- A hinged cover holds itself by friction but has no end stop. This link must stop it at 65 degrees without hindering it before that.
- Datum: the hinge axis.
- Cover pin, with the cover shut: 68 mm forward and 39 mm below. It swings with the cover.
- Fixed pin: 68 mm forward and 119 mm below.
- Both pins are shoulder screws, 5 mm across and 6 mm long under a 9 mm head.
- Load at the stop: 71 N in tension, when someone pulls the open cover with 30 N.
- The fixed pin's bracket has its foot 117 mm below that pin.
- It moves by hand many times a day, unlubricated, beside a clear cover.
- 40 a year.

Between shut and 65 degrees the pins' distance grows from 80 to 164.2 mm. A flat link with a hole at the cover pin and a long slot at the fixed pin allows this, and the slot's lower end is the stop.

Acetal slides on steel without grease. Laser-cutting it from 5 mm sheet gives the whole outline in one step and leaves 1 mm of side play on the 6 mm shoulders.

Hole and slot are 5.3 mm wide. The slot starts 3 mm before the shut position, so the link never keeps the cover from closing.

The link is 15 mm wide, which leaves 4.85 mm on each side of the slot: 71 / (2 x 4.85 x 5) = 1.5 MPa. It is 182 mm long and, with the cover shut, hangs 94.5 mm below the fixed pin, clear of the bracket's foot.

The part in CadQuery (millimetres):

```python
"""Stay. The origin is the middle of the cover pin's hole, not the hinge axis; the link hangs along -y and z runs through its thickness.
The hinge's and pins' X and Z below are places in the machine: x to the rear, z up."""

import math

import cadquery as cq

HINGE_X = -32
HINGE_Z = 523
COVER_OPEN = 65
STAY_X, STAY_TOP_Z, STAY_PIN_Z, STAY_W, STAY_T, STAY_HOLE = -100, 484, 404, 15, 5, 5.3  # 71 N in tension when the open cover is pulled with 30 N
STAY_PIN_D = 5


def stay_reach(angle):
    """From the stay's pin on the cover to its fixed pin, with the cover opened by angle."""
    a = math.radians(angle)
    x, z = STAY_X - HINGE_X, STAY_TOP_Z - HINGE_Z
    top_x = x * math.cos(a) + z * math.sin(a)
    top_z = z * math.cos(a) - x * math.sin(a)
    return math.hypot(top_x - (STAY_X - HINGE_X), top_z - (STAY_PIN_Z - HINGE_Z))


first, last = stay_reach(0) - 3, stay_reach(COVER_OPEN) - (STAY_HOLE - STAY_PIN_D) / 2
stay = (
    cq.Workplane("XY")
    .pushPoints([(0, -(last + 3) / 2)])
    .slot2D(last + 3 + STAY_W, STAY_W, 90)
    .pushPoints([(0, -(first + last) / 2)])
    .slot2D(last - first + STAY_HOLE, STAY_HOLE, 90)
    .pushPoints([(0, 0)])
    .circle(STAY_HOLE / 2)
    .extrude(STAY_T)
)

result = stay
```
